This gear brings the motor's torque to the input shaft of a reducer in a robot's wrist. It must have 80 teeth of module 2 and 20°, and meshes with an idler of 54 teeth at a centre distance of 134 mm. With the shaft's shoulder as datum, the idler's teeth reach from 2 mm behind it to 15 mm ahead. The shaft is 22 mm thick and 15 mm long, with an M8 thread in its end and a key 6 wide, 12 long and 2.6 proud. Screw heads on the reducer turn 2 mm behind the shoulder, and the cover's inner wall lies 29.2 mm ahead of it; an end disc and screw head need 12 mm of that. The torque peaks at 66 Nm, reversing, at up to 1,220 rpm in oil. Annual need: 1,500.

Room along the shaft decides the shape. Of 29.2 mm, 12 belong to disc and screw head, so a plain disc 16 wide leaves 1.2 to the cover. It has no hub on either side: behind it only 2 mm are free. At 16 it also stands 1 past the shaft's end, so that the end disc clamps the wheel.

The tip diameter is 164. The teeth carry 66 / 0.08 = 825 N at peak on 15 mm of shared width, some 65 MPa at the root. The key is the harder spot: 66 / 0.011 = 6 kN on 2.6 × 12 is 190 MPa, so the keyway's flanks need a hard surface too.

The wheel is therefore of 16MnCr5: turned, broached, hobbed, case hardened and ground. Each tooth gap is 0.1 wide of nominal, for free running.

CAD program (CadQuery, mm):

```python
"""Axis 5 wheel."""

import math
import cadquery as cq


def polar(r, angle):
    return (r * math.cos(math.radians(angle)), r * math.sin(math.radians(angle)))


def spur(module, teeth, backlash):
    """Involute teeth of 20 degrees, with a gap on +x."""
    pitch = module * teeth / 2
    base, tip, root = pitch * math.cos(math.radians(20)), pitch + module, pitch - 1.25 * module
    involute = lambda r: math.degrees(math.tan(a := math.acos(base / r)) - a)
    half_gap = lambda r: math.degrees((math.pi + 2 * backlash) * module / 4 / pitch) + involute(r) - involute(pitch)
    low = max(base * 1.001, pitch - 0.85 * module)
    flank = [(r, half_gap(r)) for r in (low, (low + tip) / 2 - 0.1 * module, tip)]
    fillet = [(root, math.degrees(0.22 * module / root)),
              (root + 0.15 * module, math.degrees((0.43 + 0.5 / teeth) * module / (root + 0.15 * module))), flank[0]]
    profile = cq.Workplane("XY").moveTo(*polar(tip, -flank[2][1]))
    for k in range(teeth):
        gap = 360 * k / teeth
        down = [polar(r, gap - a) for r, a in (flank[1], flank[0], fillet[1], fillet[0])]
        up = [polar(r, gap + a) for r, a in (fillet[0], fillet[1], flank[0], flank[1], flank[2])]
        profile = (
            profile
            .threePointArc(down[0], down[1])
            .threePointArc(down[2], down[3])
            .lineTo(*up[0])
            .threePointArc(up[1], up[2])
            .threePointArc(up[3], up[4])
            .threePointArc(polar(tip, gap + 180 / teeth), polar(tip, gap + 360 / teeth - flank[2][1]))
        )
    return profile.close()


KEY = (6, 2.8)  # width, depth in the hub; to DIN 6885
BACKLASH = 0.05
MODULE = 2
WHEEL5_TEETH = 80
GEAR5_WIDTH = 16
BORE = 22

wheel = (
    spur(MODULE, WHEEL5_TEETH, BACKLASH)
    .extrude(GEAR5_WIDTH)
    .cut(cq.Workplane("XY").circle(BORE / 2).extrude(GEAR5_WIDTH))
)

# Both rims of the bore
wheel = (
    wheel.faces("<Z or >Z")
    .edges(cq.selectors.BoxSelector((-BORE, -BORE, -1), (BORE, BORE, GEAR5_WIDTH + 1), boundingbox=True))
    .chamfer(0.5)
)

width, rise = KEY
key_bar = (
    cq.Workplane("XY", origin=(0, 0, -1))
    .box(BORE / 2 + rise, width, GEAR5_WIDTH + 2, centered=(False, True, False))
)

result = wheel.cut(key_bar)
```
